An operator's panel hangs on a tube arm that turns at both ends. One of these housings sits at each joint and carries a hollow spigot. Heights count from the mounting face.

- Mounting: a 67 mm hole and four M8 screws from above at x = ±30, y = ±40.
- Spigot: 50 mm, in two flanged polymer bushes of 55 mm outside, 12 mm long, flanges 2 mm thick. Collar and circlip on the spigot leave 84 mm for the housing and its bushes' flanges.
- A stop screw, M10, stands upright at x = 0, y = 40.
- An M8 clamp screw must reach the spigot from the side, 155 degrees round from x.
- Below the face 70 mm is free.
- Bending: about 190 N m at the arm's root, 165 from the hanging panel and 25 from the arm itself.
- Indoors, splashes.
- 80 a year.

Bending sets the layout: the bushes should sit as far apart as the spigot allows. With two 2 mm flanges that makes the housing 80 mm high and puts the bushes' centres 68 mm apart. Each takes 190 / 0.068 = 2800 N, or 4.7 MPa over its 50 x 12 mm.

Standing wholly above the face, the housing would lift the arm by 80 mm. So 50 mm of it hangs through the hole as a 66 mm barrel, and a 120 mm flange, 30 mm thick, stays on top. The flange is thick enough for a 20 mm deep M10 thread and for the M8 clamp hole, which enters 12 mm above the face. The mounting screws' heads are sunk, so they stay clear of the turning parts.

The shape is round with one through bore, so it is turned from 6061-T6 and then drilled.

The part in FreeCAD (millimetres):

```python
"""Swivel housing."""

import math
import FreeCAD as App
import Part
from FreeCAD import Vector

PITCH = {3: 0.5, 4: 0.7, 5: 0.8, 6: 1, 8: 1.25, 10: 1.5, 12: 1.75, 16: 2}
CLEAR = {3: 3.4, 4: 4.5, 5: 5.5, 6: 6.6, 8: 9, 10: 11}
SINK_D = {5: 10, 6: 11, 8: 15}
SINK = {5: 5.5, 6: 6.5, 8: 8.5}
LEAD_IN = 0.5
SWIVEL, SWIVEL_BORE, SWIVEL_BOLTS, SWIVEL_STOP_R, SWIVEL_LEVER_AT = [(66, 50), (120, 30)], 55, (30, 40), 40, (155, 12)
STOP_M = 10
UP = Vector(0, 0, 1)


def both(half, middle=0):
    return (middle - half, middle + half)


def polar(radius, angle, z=0):
    return Vector(radius * math.cos(math.radians(angle)), radius * math.sin(math.radians(angle)), z)


def drill(spots, way, d, depth):
    """Holes into a face that looks that way."""
    return [Part.makeCylinder(d / 2, depth, spot, -way) for spot in spots]


def tap(spots, way, m, depth):
    """Blind tapped holes; the core runs three pitches deeper."""
    return drill(spots, way, m, depth) + drill(spots, way, round(m - PITCH[m], 1), depth + 3 * PITCH[m])


def counterbore(spots, way, m, depth):
    return drill(spots, way, CLEAR[m], depth) + drill(spots, way, SINK_D[m], SINK[m])


def half_section(outside, bore, lead=LEAD_IN, z=0):
    """Half the section of a turned piece that starts at z, with a lead-in on every proud corner."""
    (neck_d, neck_h), (flange_d, flange_h) = outside
    neck_r, flange_r, bore_r = neck_d / 2, flange_d / 2, bore / 2
    shoulder = z + neck_h
    top = shoulder + flange_h
    points = [
        (bore_r + lead, z),
        (neck_r - lead, z),
        (neck_r, z + lead),
        (neck_r, shoulder),
        (flange_r - lead, shoulder),
        (flange_r, shoulder + lead),
        (flange_r, top - lead),
        (flange_r - lead, top),
        (bore_r + lead, top),
        (bore_r, top - lead),
        (bore_r, z + lead),
    ]
    return Part.Face(Part.makePolygon([Vector(r, 0, h) for r, h in points + points[:1]]))


SWIVEL_H = SWIVEL[1][1]
SWIVEL_SCREWS = [Vector(x, y, SWIVEL_H) for x in both(SWIVEL_BOLTS[0]) for y in both(SWIVEL_BOLTS[1])]
SWIVEL_STOP, SWIVEL_LEVER = [Vector(0, SWIVEL_STOP_R, SWIVEL_H)], [polar(SWIVEL[1][0] / 2, *SWIVEL_LEVER_AT)]
SWIVEL_LEVER_WAY = polar(1, SWIVEL_LEVER_AT[0])

housing = half_section(SWIVEL, SWIVEL_BORE, z=-SWIVEL[0][1]).revolve(Vector(0, 0, 0), UP, 360)
housing = housing.cut(counterbore(SWIVEL_SCREWS, UP, 8, SWIVEL_H))
housing = housing.cut(tap(SWIVEL_STOP, UP, STOP_M, 20))
housing = housing.cut(drill(SWIVEL_LEVER, SWIVEL_LEVER_WAY, 8, SWIVEL[1][0] / 2))

result = housing
Part.show(result)
```
